When a link of a survey arm is set on its reducer, something has to centre the two before the screws go in and carry the load; there are two such joints per arm, so four a year. From the reducer's output face (z = 0, plus into the link), the output has a recess 29 mm across and 3 mm deep, and the link a 29 mm bore through its 8 mm web. A hollow shaft, 24 mm outside and 19 mm inside, spins in the middle and ends at z = 1, and through it stands a fixed 16 mm cable liner whose free end, at z = 4.5, must never sway against the shaft.

Two jobs fit in one ring: centring the link, and catching the liner. It is turned from 7075-T6, and the outside stays bare because a coating would eat up the fit.

The outside is 28.98 mm, 0.02 mm under the bores. It reaches from z = -2.7, just short of the recess's floor, to 3.5, well inside the web. Chamfers of 0.5 mm lead it in. Since the screws carry the load, it needs no more length, and it is bonded in the link so that it lifts off with it.

Inside, a 25 mm bore clears the spinning shaft by 0.5 mm all round and ends 0.5 mm beyond its tip. Above that a lip closes in to 17.2 mm. The liner can move only 0.6 mm sideways there, while it would need 1.5 mm to touch the shaft.

The part in build123d (millimetres):

```python
"""Pilot bush 17."""

from collections import namedtuple
from build123d import *

LEAD_IN = 0.5
PILOT_PLAY = 0.02


class Reducer(namedtuple("Reducer", "size od flange pcd screws thread body depth out length bore shaft "
                                    "out_d out_pcd out_screws out_thread in_d in_pcd grams")):
    """Hollow strain wave unit: its flange seats on z = 0, the output face is at z = out, the input end at z = tail."""

    @property
    def tail(self):
        return self.out + 1 - self.length

    @property
    def pilot(self):
        return self.shaft + 5

    @property
    def half_pitch(self):
        return 180 / self.screws

    @property
    def collar(self):
        return self.in_d + 5

    @property
    def brake_d(self):
        return self.body - 4


R17 = Reducer(17, 84, 7, 74, 12, 3, 64, 28.5, 20, 56.5, 19, 24, 54, 40, 12, 3, 32, 25.5, (680, 200, 120))
BUSH_LOW, BUSH_LIP, BUSH_TOP = -2.7, 1.5, 3.5  # of a pilot bush, from the output face
Stator = namedtuple("Stator", "od stack overhang bore gap rotor_bore slots rated peak amps grams")
S60 = Stator(60, 10, 4.5, 43, 0.6, 33, 18, 0.5, 1.4, 5.5, (140, 54))
ROTOR_OVERHANG = 2
HUB_COLLAR, TWIST_STACK, ENCODER_RING, READER_ROOM = 1, 3, 3, 5
SHIELD = 6
TWIST_WALL = 3
ROTOR_DROP, STATOR_DROP = 1, 2.5  # under a brake; the rotor's overhang still covers the stack
RingBrake = namedtuple("RingBrake", "torque lead grams")  # N m, heading of its lead, body and disc


class Twist(namedtuple("Twist", "reducer stator liner end lead_side pad foot_pcd foot_thread foot_screw from_below dowel_x brake")):
    """A reducer with a coaxial motor; floor and foot are the two faces of its housing's end, from the reducer's seat.

    It is screwed on from below through its link's pad, or from above through the stator's bore, and keyed by a dowel.
    """

    @property
    def drop(self):
        return ROTOR_DROP if self.brake else 0

    @property
    def rotor_top(self):
        return -HUB_COLLAR - self.drop

    @property
    def rotor_end(self):
        return self.rotor_top - self.stator.stack - 2 * ROTOR_OVERHANG

    @property
    def stator_seat(self):
        return self.reducer.tail - TWIST_STACK - self.stator.stack - (STATOR_DROP if self.brake else 0)

    @property
    def hub(self):
        return SHIELD - ENCODER_RING - self.rotor_end

    @property
    def reader_seat(self):
        return self.reducer.tail + self.rotor_end - SHIELD - READER_ROOM

    @property
    def floor(self):
        return self.reader_seat + self.drop

    @property
    def barrel(self):
        return self.reducer.body + 2 * TWIST_WALL - 1

    @property
    def foot(self):
        return self.floor - self.end


T17 = Twist(R17, S60, 16, 7, 1, 10, 34, 5, 12, False, -24, RingBrake(0.4, 325, (90, 6)))
LINER_SWAY = 0.6


def outline(*corners):
    """Sketch of a polygon; a corner (u, v, r) is rounded."""
    points = [c[:2] for c in corners]
    if sum(a[0] * b[1] - a[1] * b[0] for a, b in zip(points, points[1:] + points[:1])) < 0:
        points.reverse()
    with BuildSketch(mode=Mode.PRIVATE) as sketch:
        Polygon(*points, align=None)
        for u, v, radius in (c for c in corners if len(c) == 3 and c[2]):
            fillet(sketch.vertices().sort_by_distance((u, v, 0))[0], radius)
    return sketch.sketch


def laid(axis, level, sketch):
    plane = {"x": Plane.YZ.offset(level), "y": Plane.XZ.offset(-level), "z": Plane.XY.offset(level)}[axis]
    return sketch.face().moved(plane.location)


def revolved(*corners, mode=Mode.ADD):
    """Revolves an outline of (radius, z) about z."""
    revolve(laid("y", 0, outline(*corners)), Axis.Z, mode=mode)


def turned(start, outside, inside=(), edge=LEAD_IN, floor=None):
    """Revolves steps of (diameter, up to z) from z = start, and chamfers the outer corners but those on a deep floor."""
    def stairs(steps):
        levels = [start] + [z for _, z in steps]
        return [Vector(d / 2, z) for k, (d, _) in enumerate(steps) for z in levels[k:k + 2]]

    corners, points = stairs(outside) + stairs(inside or [(0, outside[-1][1])])[::-1], []
    for before, here, after in zip(corners[-1:] + corners, corners, corners[1:] + corners[:1]):
        back, on = before - here, after - here
        if edge and here.X and here.Y != floor and on.cross(back).Z > 0 and min(back.length, on.length) > 2 * edge:
            points += [here + back.normalized() * edge, here + on.normalized() * edge]
        else:
            points.append(here)
    revolved(*[(p.X, p.Y) for p in points])


def pilot_bore(reducer, liner_d, top):
    """Clears the hollow shaft, and catches the liner's free end before it can sway onto the shaft."""
    return [(reducer.shaft + 1, BUSH_LIP), (liner_d + 2 * LINER_SWAY, top)]


reducer = R17
liner_d = T17.liner

with BuildPart() as bush:
    turned(BUSH_LOW, [(reducer.pilot - PILOT_PLAY, BUSH_TOP)], pilot_bore(reducer, liner_d, BUSH_TOP))

result = bush.part
```
